On top of a truck's arch, this piece carries a navigation lidar that must be levelled on site; 150 are needed a year. The arch is a level tube, 76.2 mm from front to rear, and the lidar's axis lies 25 mm ahead of the tube's middle. From that axis, a levelling plate above is held by three M6 x 25 screws at 70 mm left and right, 56 mm ahead, and on the centre line, 72 mm behind; each screw passes the 6.35 mm plate and an elastic buffer, 16 mm across and 8 mm high, that rests on this piece. Lidar and plate together weigh under 3 kg.

Three screws level a plate without rocking, and this pad only has to give them threads and their buffers a flat seat. It is laser cut from 6.35 mm S235 and welded to the top of the tube.

Each screw has 25 - 6.35 - 8 = 10.7 mm left below the buffer, so its tip comes out under the pad. That works because all three holes lie beside the tube: the rear one is 9 mm behind it, and the front two are 43 mm ahead. The tips can move as the plate is levelled.

The outline follows the three points, 164 mm wide at the front and narrow at the rear. At least 12 mm of steel surrounds each screw's centre, so the 16 mm buffers rest fully on it. With under 3 kg to carry, the overhang needs no ribs.

CAD program (CadQuery, mm):

```python
"""Lidar pad."""

import cadquery as cq

T_PAD = 6.35
PAD_HALF = (82, 84)
LEVEL_SCREWS = [(-70, 56), (70, 56), (0, -72)]


def both(half):
    """A symmetric outline from its right half."""
    return [*half, *[(-u, v) for u, v in reversed(half)]]


screw = 6

result = (
    cq.Workplane("XY")
    .polyline(both([(30, -PAD_HALF[1]), (PAD_HALF[0] - 20, -55), (PAD_HALF[0], PAD_HALF[1] - 40), (PAD_HALF[0], PAD_HALF[1] - 14)]))
    .close()
    .extrude(T_PAD)
    .edges("|Z and (not >Y)")
    .fillet(12)
    .edges("|Z and >Y")
    .fillet(10)
    .faces(">Z")
    .workplane(origin=(0, 0, 0))
    .pushPoints(LEVEL_SCREWS)
    .hole(screw)
)
```
